- Hold a hinged steel guard open while someone wires the terminals beneath it. The stay remains in the panelboard and is hooked on by hand.
- Fixed end: an M8 bolt, under a washer of 16 mm. The stay leaves from the washer's upper edge.
- Hooked end: a screw on the guard with a neck 5.5 mm wide and 2 mm long, and a head of 8.5 mm.
- From washer edge to neck is 149 mm with the guard pushed up to its stop. It must hang at about 156°, where the distance is 159 mm.
- There the guard's weight gives 0.7 N·m about its hinge and the stay has a lever of 48 mm: a pull of about 15 N.
- Unhooked, it stands upright in front of live 480 V bars. The next bolt's washer begins 217.6 mm above the fixed bolt. Midway between the two bolts, the steel channel behind the stay has a 13 mm hole, and the stay has one to match.
- Indoors; 2,000 a year.

A stay that hangs loose in front of live bars should not conduct, and it must bend at its root each time it is used. A strip of 0.5 mm polyester film does both. It is cut flat on a steel-rule die.

- **Keyhole.** Its 11.5 mm opening lies 150 mm from the washer's edge. With the guard at its stop the screw is 149 mm away, so the strip has just enough slack to go over the 8.5 mm head.
- **Slot.** It is 6 mm wide and leads 9 mm further out. When the guard is let go, the neck runs to its end and the strip is taut at 159 mm, which gives the 156°.
- **Width.** 21 mm leaves 8 × 0.5 = 4 mm² beside a 13 mm hole in the middle, the weakest section. 15 N gives under 4 MPa there.
- **Free end.** It runs 23 mm past the slot as a finger grip, and stops 24 mm below the next washer.

CAD program (FreeCAD, mm):

```python
"""Front sheet. The stay of the hinged guard: a strip of film that is bolted at its lower end and stands upright in front of the bars until it is needed.

Its origin is midway between the two bolts, 114.3 mm above the fixed one, in the back of the strip; y runs up and z toward the front."""

import FreeCAD as App
import Part
from FreeCAD import Vector

CLEAR = {4: 4.5, 5: 5.5, 6: 6.6, 8: 9, 10: 11}  # round clearance holes, by thread
POLE = 38.1
BOLT_PITCH = 3 * POLE
STACK_HOLES_Y = [k * BOLT_PITCH for k in (-1, 0, 1)]
STACK_BOLTS_Y = STACK_HOLES_Y[::2]  # the middle hole stays empty
STACK_BOLT = 8
CHANNEL_HOLE = 13
FILM_W, FILM_T, FILM_FROM, FILM_TO, FILM_KEYHOLE_Y = 21, 0.5, -128, 79, 44
KEYHOLE, KEYHOLE_SLOT, KEYHOLE_LONG = 11.5, 6, 9


def holes(shape, places, d, reach=300):
    """Round holes square to the XY plane, which reach so far to either side of it."""
    return shape.cut([Part.makeCylinder(d / 2, 2 * reach, Vector(x, y, -reach)) for x, y in places])


sheet = Part.makeBox(FILM_W, FILM_TO - FILM_FROM, FILM_T, Vector(-FILM_W / 2, FILM_FROM, 0))

r = KEYHOLE_SLOT / 2
slot_end = FILM_KEYHOLE_Y + KEYHOLE_LONG
a = Vector(-r, slot_end, -1)
b = Vector(-r, FILM_KEYHOLE_Y, -1)
c = Vector(r, FILM_KEYHOLE_Y, -1)
d = Vector(r, slot_end, -1)
slot = Part.Wire([
    Part.LineSegment(a, b).toShape(),
    Part.LineSegment(b, c).toShape(),
    Part.LineSegment(c, d).toShape(),
    Part.Arc(d, Vector(0, slot_end + r, -1), a).toShape(),
])
sheet = sheet.cut(Part.Face(slot).extrude(Vector(0, 0, FILM_T + 2)))

sheet = holes(sheet, [(0, STACK_BOLTS_Y[0])], CLEAR[STACK_BOLT])
sheet = holes(sheet, [(0, FILM_KEYHOLE_Y)], KEYHOLE)
sheet = holes(sheet, [(0, 0)], CHANNEL_HOLE)

result = sheet
Part.show(result)
```
